- Carries the spinning bell of a drone's outrunner motor. Torque goes from bell to propeller directly, not through the shaft.
- Datum: the lower face of the lower bearing; heights upward.
- Bearings: two, 10 mm bore, 6 mm wide, at 0 to 6 and 47 to 53 mm. The shaft must slide through them at assembly, from above.
- A spring above the upper bearing preloads both with 30 N.
- Bell: aluminium, 12 mm bore from 54.3 to 63 mm, fixed for good.
- Propeller hub on the bell: 15 mm bore, to be centred by the shaft.
- Below the lower bearing: 4 mm free.
- Pull: 142 N upward through the bell, at 4200 rpm.
- Wet, outdoors. 1200 a year.

Everything is round and stepped, so the shaft is turned, then hardened and ground. Stainless 420 reaches about 50 HRC, so the sliding journals resist fretting, and it stands the wet.

The bell pulls upward, so the shaft has a head above it, 15 mm across and 3 mm high. The bell bears on its underside with less than 5 MPa. The same head fits the propeller hub's bore and centres it. Below, a 12.03 mm seat is pressed into the bell.

The journal is 9.99 mm, so it slides through both bearings. At its lower end a circlip sits in a 9.6 mm groove, right under the lower bearing. It takes lift and preload together: 172 N on 6 mm² of groove shoulder is 29 MPa. The shaft ends 3.5 mm below the bearing, inside the free space, with a chamfer that leads it into the bearings.

CAD program (FreeCAD, mm):

```python
"""Motor shaft, head up. The lower face of the lower bearing is at z = 5 (MOUNT_TOP), so heights here are 5 mm more than in the brief."""

import FreeCAD as App
import Part
from FreeCAD import Vector

ARM_Z = 500
LEAD_IN = 0.5
BLADE_Z = 578
ROOT_T = 8
HUB_T = 5.5
WASHER_T = 0.5
MOUNT_TOP = 5
TOWER_TOP = 58
JOURNAL_D = 9.99
WAVE_H = 0.8
SHIM = (16, 10.06, 0.5)  # DIN 988, between wave washer and bell; its thickness is chosen for each motor, so that the washer stands at its working height
BELL_FLOOR = TOWER_TOP + WAVE_H + SHIM[2]
BELL_TOP = BLADE_Z - ARM_Z - ROOT_T / 2 - WASHER_T - HUB_T
SHAFT_SEAT, SHAFT_PRESS, SHAFT_HEAD, SHAFT_HEAD_H, SHAFT_END = 12, 0.03, 15, 3, 1.5
CLIP_GROOVE, CLIP_SLOT, CLIP_T = 9.6, 1.1, 1  # DIN 471, 10 mm


def outline(points):
    """A face through the points, given as (x, z)."""
    corners = [Vector(x, 0, z) for x, z in points]
    return Part.Face(Part.makePolygon(corners + corners[:1]))


r, seat, head, top = JOURNAL_D / 2, (SHAFT_SEAT + SHAFT_PRESS) / 2, SHAFT_HEAD / 2 - 0.02, BELL_TOP + SHAFT_HEAD_H
groove, shoulder = MOUNT_TOP - CLIP_T, BELL_FLOOR
section = outline([(0, SHAFT_END), (r - LEAD_IN, SHAFT_END), (r, SHAFT_END + LEAD_IN), (r, groove), (CLIP_GROOVE / 2, groove), (CLIP_GROOVE / 2, groove + CLIP_SLOT), (r, groove + CLIP_SLOT),
                   (r, shoulder), (seat - 0.15, shoulder), (seat, shoulder + LEAD_IN), (seat, BELL_TOP), (head, BELL_TOP), (head, top - LEAD_IN), (head - LEAD_IN, top), (0, top)])
part = section.revolve(Vector(0, 0, 0), Vector(0, 0, 1), 360)

result = part
Part.show(result)
```
